Design the piece that joins a cylinder's hollow rod to the customer's load, and lets grease in. Datum is the rod's front end; rearward is positive, in mm.

The rod is 38 outside and threaded M30 x 1.5 inside to 16, and bored 28 from 20 on. Within it runs a second tube, 25 outside, starting at 21, with its first 11 mm bored 21.5; your piece holds its front end. Grease goes in at an M6 nipple, 8 across flats, and must come out in the gap between the two tubes, never inside the inner one.

In front, the load's joint has an M20 x 1.5 female thread. Thrust is 7,800 N, pushing and pulling. A spanner must hold the piece while that joint is tightened. The rod seals, 38 bore, are changed by sliding them off over it once the nipple is out. Washed daily. 600 a year.

It stands in the wash, so it is 303 stainless, turned and threaded from both ends, then milled and drilled.

The M20 stud is 32 long. Its 272 mm² carries 7,800 N at 29 MPa, the highest stress in the piece. Behind it a 12 mm collar seats on the rod's end. At 37.9 it is just under the rod, so the seals slide over. Two flats 34 apart take the spanner, and a third, 18 from the axis, seats the nipple.

The M30 end is 16 long, its relief included. After it come a 24 neck and a 21.4 peg, glued into the inner tube. Grease drops from the nipple into a 4.2 hole on the axis and leaves by a 3 mm cross hole in the neck, which leads into the gap between the tubes. The long hole is drilled from the rear and tapped M5 for a plug, so no grease reaches the inner tube.

CAD program (OpenSCAD, mm):

```openscad
// Rod end.

$fn = 96;

eps = 0.01;

BOND = 0.08;
RELIEF = 3;
ROD_D = 38;
STUD_D = 20;
STUD_L = 32;
COLLAR_D = ROD_D - 0.1;
COLLAR_L = 12;
FLATS = 34;
NIPPLE_D = 6;
NIPPLE_SEAT = 18;
NIPPLE_Z = -5.5;
ROD_THREAD = 30;
ROD_THREAD_L = 16;
NECK_D = 24;
NECK_L = 5;
PEG_D = 21.5;
PEG_L = 10;
GREASE_WAY = 4.2;
GREASE_CROSS = 3;
PLUG_D = 5;
PLUG_TAP = 8;

tip = -COLLAR_L - STUD_L;
peg = ROD_THREAD_L + NECK_L;
top = peg + PEG_L;

// The place at a radius and angle, with z looking outward and y along the axis.
module side(radius, z, angle = 90) {
    rotate([0, 0, angle - 90])
        translate([0, radius, z])
            rotate([-90, 0, 0])
                children();
}

// A hole that goes inward from its place.
module hole(d, depth) {
    translate([0, 0, -depth])
        cylinder(d = d, h = depth + eps);
}

module body() {
    peg_r = (PEG_D - BOND) / 2;
    rotate_extrude()
        polygon([
            [0, tip],
            [STUD_D / 2 - 1.2, tip],
            [STUD_D / 2, tip + 1.2],
            [STUD_D / 2, -COLLAR_L - 0.8],
            [STUD_D / 2 + 0.8, -COLLAR_L],
            [COLLAR_D / 2 - 1, -COLLAR_L],
            [COLLAR_D / 2, -COLLAR_L + 1],
            [COLLAR_D / 2, 0],
            [ROD_THREAD / 2 - 1.2, 0],
            [ROD_THREAD / 2 - 1.2, RELIEF],
            [ROD_THREAD / 2, RELIEF],
            [ROD_THREAD / 2, ROD_THREAD_L - 1.2],
            [ROD_THREAD / 2 - 1.2, ROD_THREAD_L],
            [NECK_D / 2, ROD_THREAD_L],
            [NECK_D / 2, peg],
            [peg_r, peg],
            [peg_r, top - 0.5],
            [peg_r - 0.5, top],
            [0, top]
        ]);
}

difference() {
    body();

    // Flats on the collar
    for (f = [[FLATS / 2, 0], [NIPPLE_SEAT, 90], [FLATS / 2, 180]])
        side(f[0], -COLLAR_L / 2, f[1])
            translate([-COLLAR_D / 2, -COLLAR_L / 2 - eps, 0])
                cube([COLLAR_D, COLLAR_L + 2 * eps, COLLAR_D]);

    // Grease way and its plug
    translate([0, 0, top]) {
        hole(PLUG_D, PLUG_TAP);
        hole(GREASE_WAY, top - (NIPPLE_Z - 3));
    }

    // Grease nipple
    side(NIPPLE_SEAT, NIPPLE_Z) {
        hole(NIPPLE_D, PLUG_TAP);
        hole(NIPPLE_D - 1, NIPPLE_SEAT);
    }

    // Grease outlet in the neck
    side(NECK_D / 2, peg - NECK_L / 2)
        hole(GREASE_CROSS, NECK_D / 2);
}
```
